- Guides the tip of a syringe needle, 0.64 mm across, while it pierces a vial's cap or a chromatograph's septum. It lands first and stays there while the needle goes on down.
- Datum: the needle line and the face that lands.
- At rest the needle's tip is 3 mm above that face, and must stay guided.
- The part hangs on two ground rods, 3 mm across, both 8.3 mm right of the needle: one 1.75 mm behind it, one 5.25 mm in front.
- The syringe slide's underside is 46 mm above the landing face at rest and comes 38 mm nearer.
- The syringe's barrel, 6.5 mm across and on the needle line, moves with the slide and ends 1 mm below its underside.
- On the left a fixed hook leaves a radius of 4.2 mm.
- The way to the septum leads through a hole in the tower's base, whose right edge is 12.3 mm from the needle line.
- A spring presses it down with 1 to 4 N. The septum nut reaches 180 °C.
- Yearly need: 3,000.

Heat picks the material. At 180 °C acetal has melted; PPS with 40 % glass keeps its shape, and it moulds small details well.

The nose is 6 mm across, so it passes the hook with 1.2 mm to spare. It is 6 mm high, and the syringe's barrel stops 1 mm above it. Its bore is 1 mm wide for the lower 4 mm, which keeps the tip guided at rest, and opens above that into a 3 mm cone through which a new needle finds its way.

A web 3 mm thick joins the nose to two sockets for the rods. It reaches 11.3 mm to the right of the needle, and so clears the edge of the base's hole by 1 mm. The sockets end 8 mm above the landing face, exactly where the slide arrives at the end of its travel. Their holes stop 2 mm above the face, so the rods are glued over 6 mm and never touch the hot nut. The glue lies only 2 mm from it, so it is a heat-curing epoxy rated for 200 °C in continuous use: a common one softens far below the nut's 180 °C, and the foot could drop off its rods. It cures in an oven, so the rods are glued in before they go into the slide. A jig holds them parallel meanwhile: the holes' 0.1 mm of play over 6 mm would let a rod lean by 0.6 mm over the slide's 38 mm of travel, and jam. With two rods the foot cannot turn away from the needle.

The part in FreeCAD (millimetres):

```python
"""Needle foot. Lands on the vial's cap or the inlet. Its two rods keep it from turning, and the needle's tip never leaves its bore."""

import math

import FreeCAD as App
import Part
from FreeCAD import Vector

DRAFT = 1
THIN_ROD_D = 3
NEEDLE_X, NEEDLE_Y = 30.7, 44.75
CARRIAGE_Z0 = 138
GUIDE_Y = 46.5
SUPPORT_X = 39
SUPPORT_TRAVEL = 38
KEY_ROD_Y = 39.5
NEEDLE_FOOT_Z, NEEDLE_FOOT_D, NEEDLE_FOOT_H, FOOT_SOLE = 92, 6, 6, 2


def outline(*corners):
    """A closed outline through (u, v)."""
    points = [Vector(u, v, 0) for u, v in corners]
    return Part.Face(Part.makePolygon(points + points[:1]))


def slot(x, y0, y1, r):
    """A slot along y with its end centres at y0 and y1."""
    return Part.Face(Part.Wire([
        Part.makeLine(Vector(x + r, y1, 0), Vector(x + r, y0, 0)),
        Part.Arc(Vector(x + r, y0, 0), Vector(x, y0 + r, 0), Vector(x - r, y0, 0)).toShape(),
        Part.makeLine(Vector(x - r, y0, 0), Vector(x - r, y1, 0)),
        Part.Arc(Vector(x - r, y1, 0), Vector(x, y1 - r, 0), Vector(x + r, y1, 0)).toShape(),
    ]))


def boss(d, x, y, start, end):
    """A round boss along z; it is true at start and narrows by the draft."""
    h = end - start
    return Part.makeCone(d / 2, d / 2 - h * math.tan(math.radians(DRAFT)), h, Vector(x, y, start))


FOOT_RODS = [(SUPPORT_X - NEEDLE_X, y - NEEDLE_Y) for y in (GUIDE_Y, KEY_ROD_Y)]
FOOT_TOP = CARRIAGE_Z0 - SUPPORT_TRAVEL - NEEDLE_FOOT_Z

(x, y0), (_, y1) = FOOT_RODS
foot = Part.makeCylinder(NEEDLE_FOOT_D / 2, 3).multiFuse([
    slot(x, y0, y1, 3).extrude(Vector(0, 0, 3)),
    outline((0, -2), (x, y1), (x, y0), (0, 2)).extrude(Vector(0, 0, 3)),
]).removeSplitter()
foot = foot.multiFuse(
    [boss(NEEDLE_FOOT_D - 1, 0, 0, 3, NEEDLE_FOOT_H)]
    + [boss(5.8, u, v, 3, FOOT_TOP) for u, v in FOOT_RODS]
).removeSplitter()
foot = foot.cut(Part.makeCylinder(0.5, NEEDLE_FOOT_H - 2))
foot = foot.cut(Part.makeCone(0.5, 1.5, 2, Vector(0, 0, NEEDLE_FOOT_H - 2)))
for u, v in FOOT_RODS:  # for rods glued with heat-curing epoxy rated for 200 °C
    foot = foot.cut(Part.makeCylinder((THIN_ROD_D + 0.1) / 2, FOOT_TOP - FOOT_SOLE, Vector(u, v, FOOT_SOLE)))

result = foot.removeSplitter()
Part.show(result)
```
